The carriage of a cutting gantry hangs on two horizontal bars, one 184 above the other. Design the piece that links a bar's bush to the carriage plate. Four per machine, 160 a year, and I'd like one part for all four places.

From the bar's axis as datum, the flat carriage plate stands 72.4 away and may be drilled to suit. The bar is 38 thick. Its polymer bush is 42 outside, pressed in, 28 long under a 48 flange.

At the lower bar a toothed belt gets in the way. Its two runs pass between bar and plate, from 34.5 to 59.5 off the axis. The tips of their teeth lie 21.1 above and below the axis, and they must not be touched.

Cutting puts up to 300 N on each bush, in any direction across the bar. The bushes have to line up on their bars and return to place after service. Weight counts, because the carriage must stop fast.

The belt decides the shape. The body round the 42 mm bore is 52 mm high, which leaves 5 mm of wall. It then narrows to a 38 mm neck that passes between the belt's runs, 2.1 mm clear of the teeth on each side. The upper blocks don't need the neck, but one part for four places is simpler to make and stock.

Worst is 300 N straight up or down at the bar: 22 N m at the foot. The neck is 38 x 38 mm, so it sees about 2.4 MPa. Two M6 screws, 11 mm either side of the axis, hold the foot. The one that pulls is 30 mm from the tipping edge and sees about 720 N.

Two 4 mm dowel holes lie diagonally beside the screws. They are reamed through the plate once the block has been set true on its bar, which gives the line-up and the return to place. I mill the block from 6061 to keep the carriage light, and round its edges to 8 mm.

CAD program (build123d, mm):

```python
"""X block. Its neck passes between the teeth of the belt's two runs."""

from build123d import *

RIGHT = (1, 0, 0)
BACK = (0, 1, 0)
UP = (0, 0, 1)
SIDES = (-1, 1)
PITCH = {3: 0.5, 4: 0.7, 5: 0.8, 6: 1, 8: 1.25, 10: 1.5, 12: 1.75, 12.7: 1.27, 16: 1.5}  # 12.7 is 1/2-20 UNF, 16 a gland's thread
LEAD_IN = 0.5
DOWEL_D, DOWEL_L, DOWEL_FIT, DOWEL_OFFSET = 4, 16, 0.02, 12  # ISO 2338: reamed this much under through both pieces, then opened as much over in the plate
BELT_OFFSET = 25.4
X_BUSH = 42
BLOCK_L = 38
X_BLOCK_SCREW = 11
X_BAR_Y = 1078
X_BELT_Y = 1031
CARRIAGE_BACK = X_BELT_Y - BELT_OFFSET


def aim(point, way, across=None):
    """A place whose z axis points along way."""
    return Location(Plane(tuple(point), x_dir=across or (BACK if abs(Vector(way).X) > 0.9 else RIGHT), z_dir=way))


def drill(points, way, d, depth):
    """Holes into the face that looks along way."""
    with Locations(*[aim(p, way) for p in points]):
        Cylinder(d / 2, depth, align=(Align.CENTER, Align.CENTER, Align.MAX), mode=Mode.SUBTRACT)


def sink(points, way, d, mouth):
    with Locations(*[aim(p, way) for p in points]):
        Cone(d / 2, mouth / 2, (mouth - d) / 2, align=(Align.CENTER, Align.CENTER, Align.MAX), mode=Mode.SUBTRACT)


def tap(points, way, m, depth):
    """A blind thread, drilled two and a half pitches deeper."""
    drill(points, way, m, depth)
    drill(points, way, round(m - PITCH[m], 1), depth + 2.5 * PITCH[m])


def seat(points, way, d, depth):
    """A bored seat with its lead-in."""
    drill(points, way, d, depth)
    sink(points, way, d, d + 2 * LEAD_IN)


def dowel_seats(points, way):
    """Blind, and tight on their dowels."""
    drill(points, way, DOWEL_D - DOWEL_FIT, DOWEL_L / 2 + 2)


def bush_block(bore, screw, *flank):
    """The bar runs along z, between two flanks with these corners; the block is screwed and dowelled on by its +x face."""
    face = flank[-1][0]
    with BuildPart() as housing:
        with BuildSketch() as outline:
            Polygon(*[(x, -y) for x, y in flank], *flank[::-1], align=None)
            fillet([v for v in outline.vertices() if v.X < face - 1], 8)
        extrude(amount=BLOCK_L / 2, both=True)
        seat([(0, 0, BLOCK_L / 2)], UP, bore, BLOCK_L)
        tap([(face, end * screw, 0) for end in SIDES], RIGHT, 6, 14)
        dowel_seats([(face, end * screw, end * DOWEL_OFFSET) for end in SIDES], RIGHT)
    return housing.part


result = bush_block(X_BUSH, X_BLOCK_SCREW, (-26, 26), (10, 26), (30, 19), (X_BAR_Y - CARRIAGE_BACK, 19))
```
